We need the block that lets the rear axle of a 135 kg wheeled robot rock ±2° about a lengthwise pin.

Take the flat top of the axle as datum. It is a 4 mm steel plate, open from below, with four 6.6 mm holes at 56 mm along the pin by 40 mm across, centred under the pin. The pin's axis lies 22 mm above the plate. The pin is 12 mm thick and is held by two hangers whose inner faces are 87 mm apart. It runs in two flanged plain bushes: 12 mm bore, 14 mm outside, 14 mm long behind a flange of 20 x 1 mm. One goes in from each end.

At worst the whole weight, 1,300 N, presses down through the pin. When the axle is locked against rocking, the pin can instead pull the block up with 900 N. When the robot brakes or starts hard, the floor pushes the axle lengthwise with up to 400 N, 150 mm below the pin. Floor water splashes up here. We build 60 a year, one in each.

While the robot drives, its weight pushes the block onto the axle. With the axle locked, four M6 screws share the 900 N pull, 225 N each, which is little for them. Each bush carries 650 N of the weight on 12 x 15 mm, which is 3.6 MPa. Hard braking adds 400 N x 150 mm = 60 N m. The bushes, 71 mm apart from middle to middle, take it as 850 N up on one and down on the other, so the worse one carries 1,500 N, or 8.3 MPa. That is still little for a plain bush that rocks slowly. The same 60 N m pulls on two screws at a time, 56 mm from the other two, with 540 N each at most, which M6 also holds easily.

I mill it from 6061. The 14 mm bore is reamed right through in one pass, so both bushes share one axis. The block is 84 mm long. With two 1 mm flanges that makes 86 mm between hangers 87 mm apart, so the axle rocks without pinching and can shift by 1 mm at most. That holds only if the flanges lie flat. Bushes with so thin a wall have a radius under the flange, and on a bore with sharp ends they can stand off and use up that 1 mm. So both ends of the bore have a chamfer of 1.5 mm x 45°. It opens the bore to 17 mm at the face, which leaves the 20 mm flange a flat ring 1.5 mm wide to lie on.

It is 56 mm wide and 36 mm high, with 15 mm of metal under the bore and 7 mm over it. Four M6 threads, 14 mm deep, come up from below at 56 x 40 mm. They pass well beside the bore, so no screw can reach a bush. The upright corners are rounded to 4 mm.

The part in CadQuery (millimetres):

```python
"""Pivot block, drawn in its place on the robot: the axle's flat top is z = 108, the pin's axis runs along x at y = 0, z = 130, and the block's middle is at x = -230."""

import cadquery as cq

RIDE = 20  # all heights below count from a datum this far above the floor
WHEEL_D = 152
REAR_AXLE = -230
AXLE_Z = WHEEL_D / 2 - RIDE
ROCKER_TOP = AXLE_Z + 52
PIVOT_Z = AXLE_Z + 74
PIVOT_D = 12
BLOCK_L, BLOCK_W, BLOCK_SCREWS = 84, 56, (56, 40)
BORE_CHAMFER = 1.5  # room for the radius under a bush's flange
PITCH = {3: 0.5, 4: 0.7, 5: 0.8, 6: 1.0, 8: 1.25, 10: 1.5, 12: 1.75}


def tap(places, d, depth):
    """Blind threads, drilled three pitches deeper."""
    thread = places.circle(d / 2).extrude(depth)
    drilled = places.circle(round(d - PITCH[d], 1) / 2).extrude(depth + 3 * PITCH[d])
    return thread.union(drilled)


block_screws = cq.Workplane("XY", origin=(REAR_AXLE, 0, ROCKER_TOP)).rarray(*BLOCK_SCREWS, 2, 2)

bore = (
    cq.Workplane("YZ", origin=(REAR_AXLE, 0, PIVOT_Z))
    .circle(PIVOT_D / 2 + 1)
    .extrude(BLOCK_L / 2, both=True)
)

pivot = (
    cq.Workplane("XY", origin=(REAR_AXLE, 0, ROCKER_TOP))
    .box(BLOCK_L, BLOCK_W, PIVOT_Z + 14 - ROCKER_TOP, centered=(True, True, False))
    .edges("|Z")
    .fillet(4)
    .cut(bore)
    .faces("<X or >X")
    .edges("%CIRCLE")
    .chamfer(BORE_CHAMFER)
    .cut(tap(block_screws, 6, 14))
)

result = pivot
```
